A drone's tilt motor carries a 0.41 kg camera on this part. From the tripod thread (1/4-20) in its base, the camera reaches 77 mm right and 35 mm left, its back is 18 mm behind, and its front is 20 mm ahead, or 33 mm at the grip on its right; a battery door lies about 59 mm right. The tilt axis runs parallel to the base, 29.5 mm above it and 6 mm ahead of the thread; the motor's face, 53 mm left, has an 8 mm pilot and four M2.5 threads on a 17 mm circle. Plugs need 12 mm beside the camera's left end. An 8 mm stud, 25 mm from the axis and 45° above the craft's forward direction, reaches 3 mm past the motor's face and must end the tilt at 32° behind and 122° ahead of straight down. An 18 mm square motion sensor rides along. Landings reach 6 g; 200 a year.

The camera's base and the motor's face stand at right angles, so one folded plate joins them. It is laser-cut from 4 mm 5052-H32, which takes a 4 mm inside bend where 6061-T6 would be likely to crack. At 6 g, looking level, the camera puts 0.41 x 59 x 74 mm = 1.8 N m into the fold, or about 18 MPa across its 38 mm width.

A single tripod screw lets a camera twist. Its back therefore lies against two 3 mm pins, pressed into reamed holes 72 mm apart. The screw's hole is a slot with 1 mm of travel, so the camera can be pushed against them. A 22 x 36 mm window opens onto the battery door.

The flange leaves 14 mm beside the camera for its plugs. Two lugs on its rim meet the stud, one at each end of the tilt. A 22 mm wide tab hangs below and carries the sensor, so that it moves with the camera.

The part in FreeCAD (millimetres):

```python
"""Camera cradle. The bed lies on z = 0 and ends at x = 0; the flange rises beyond the bend.
x runs to the left and y to the camera's back; the tripod thread is at x = -45, y = 6."""

import math
import FreeCAD as App
import Part
from FreeCAD import Vector

Z = Vector(0, 0, 1)
BOTH = (1, -1)
M25_CLEAR = 2.9


def corners(x, y):
    return [(x, y), (-x, y), (-x, -y), (x, -y)]


PIN_D = 3
PIN_SEAT = 2.98
CAMERA_AT = -13
TILT_X = -17
CRADLE_Y = 53
ROLL_SLANT = 45
JOINT_D = 38
BEARING_688 = (8, 16, 5, 10.6)
JOINT_OUTPUT = (6, 6)
LINK_WIDE = 20
CRADLE_THICK = 4
STOP_D = 8
ROLL_RANGE, TILT_RANGE, OVERRUN = (-54, 54), (-30, 120), 2  # tilt turns the lens from straight down toward the nose; the stops lie just past each end
STOP_R = (LINK_WIDE + STOP_D) / 2 / math.cos(math.radians(ROLL_RANGE[1] + OVERRUN))  # from the tilt axis to the stud's middle, 25 mm; the gimbal's roll stop, at the same radius, sets it
CAMERA_X = 33.5
CAMERA_Y = (-77, 35)
CAMERA_Z = (-14, 24)
GRIP_Z = -27
TRIPOD_Z, TRIPOD_D = 6, 6.35  # ISO 1222, 1/4-20 UNC
CAMERA_PINS = (-58, 14)
SENSOR_AT = (-11, -37)
SENSOR_TAB = 22


def upright(shape):
    return [e for e in shape.Edges if e.BoundBox.ZLength > CRADLE_THICK / 2]


def plate(edges):
    return Part.Face(Part.Wire(edges)).extrude(Z * CRADLE_THICK)


def holes(places, d):
    return [Part.makeCylinder(d / 2, CRADLE_THICK, Vector(x, y, 0)) for x, y in places]


def rounded(wide, high, radius):
    """A plate with round corners, centred on the origin."""
    box = Part.makeBox(wide, high, CRADLE_THICK, Vector(-wide / 2, -high / 2, 0))
    return box.makeFillet(radius, upright(box))


def slot(x, y, length, d):
    """A slot along y, with its length taken between the centres of its ends."""
    r, low, high = d / 2, y - length / 2, y + length / 2
    return plate([
        Part.LineSegment(Vector(x + r, low, 0), Vector(x + r, high, 0)).toShape(),
        Part.Arc(Vector(x + r, high, 0), Vector(x, high + r, 0), Vector(x - r, high, 0)).toShape(),
        Part.LineSegment(Vector(x - r, high, 0), Vector(x - r, low, 0)).toShape(),
        Part.Arc(Vector(x - r, low, 0), Vector(x, low - r, 0), Vector(x + r, low, 0)).toShape(),
    ])


CRADLE_FIRST, CRADLE_SECOND = CRADLE_Y - 2 * CRADLE_THICK, CAMERA_X + TILT_X - CAMERA_AT - CRADLE_THICK
CRADLE_PINS = [(y, CAMERA_Z[1] + PIN_D / 2) for y in CAMERA_PINS]


def cradle_legs():
    """The plate under the camera, with a window for its battery door, and the flange that the tilt motor turns, with a lug for each end of its range and the sensor's tab."""
    high, half = CAMERA_Z[1], JOINT_D / 2
    outline = [(CRADLE_FIRST, -half), (CRADLE_FIRST, half), (CRADLE_FIRST - 10, half), (CRADLE_FIRST - 16, high), (CAMERA_Y[0], high), (CAMERA_Y[0], GRIP_Z), (-46, GRIP_Z), (-36, CAMERA_Z[0]),
               (10, CAMERA_Z[0]), (CRADLE_FIRST - 16, -half)]
    bed = plate(Part.makePolygon([Vector(x, y, 0) for x, y in outline + outline[:1]]).Edges)
    bed = bed.makeFillet(9, [e for e in upright(bed) if e.CenterOfMass.x < CRADLE_FIRST - 1])
    # the seams of the pin bosses lie inside the plate
    bosses = [Part.makeCylinder(4, CRADLE_THICK).rotated(Vector(0, 0, 0), Z, -90).translated(Vector(x, y, 0)) for x, y in CRADLE_PINS]
    bed = bed.multiFuse(bosses).removeSplitter()
    bed = bed.makeFillet(2, [e for e in upright(bed) for x, _ in CRADLE_PINS
                             if abs(e.CenterOfMass.x - x) < 3.9 and abs(e.CenterOfMass.y - high) < 0.1])
    bed = bed.cut(rounded(22, 36, 5).translated(Vector(-59, -2, 0)))
    bed = bed.cut(slot(0, TRIPOD_Z, 1, TRIPOD_D + 0.25))

    sides = Part.makePolygon([Vector(0, half, 0), Vector(-CRADLE_SECOND, half, 0), Vector(-CRADLE_SECOND, -half, 0), Vector(0, -half, 0)])
    arc = Part.Arc(Vector(0, -half, 0), Vector(half, 0, 0), Vector(0, half, 0))
    flange = plate(sides.Edges + [arc.toShape()])
    tab = SENSOR_TAB / 2 - SENSOR_AT[1]
    added = [rounded(SENSOR_TAB, tab, 3).translated(Vector(SENSOR_AT[0], -tab / 2, 0))]
    for tilt, side in zip(TILT_RANGE, BOTH):
        lug = rounded(14, 5, 1.5).translated(Vector(STOP_R - 4, side * (STOP_D / 2 + 2.5), 0))
        added.append(lug.rotated(Vector(0, 0, 0), Z, ROLL_SLANT - tilt + side * OVERRUN))
    flange = flange.multiFuse(added).removeSplitter()
    screws = [hole.rotated(Vector(0, 0, 0), Z, ROLL_SLANT) for hole in holes(corners(*JOINT_OUTPUT), M25_CLEAR)]
    flange = flange.cut(holes([(0, 0)], BEARING_688[0] + 0.1) + screws)
    return bed.translated(Vector(-CRADLE_FIRST, 0, 0)), flange.translated(Vector(CRADLE_SECOND, 0, 0))


bed, flange = cradle_legs()
half = JOINT_D / 2
end = Part.Face(Part.makePolygon([Vector(0, -half, 0), Vector(0, half, 0), Vector(0, half, CRADLE_THICK), Vector(0, -half, CRADLE_THICK), Vector(0, -half, 0)]))
bend = end.revolve(Vector(0, 0, 2 * CRADLE_THICK), Vector(0, -1, 0), 90)
stand = App.Placement(Vector(2 * CRADLE_THICK, 0, 2 * CRADLE_THICK), App.Rotation(Vector(0, 1, 0), -90))
flange = flange.transformed(stand.toMatrix())
cradle = bed.multiFuse([bend, flange]).removeSplitter()
cradle = cradle.cut(holes([(x - CRADLE_FIRST, y) for x, y in CRADLE_PINS], PIN_SEAT))

result = cradle
Part.show(result)
```
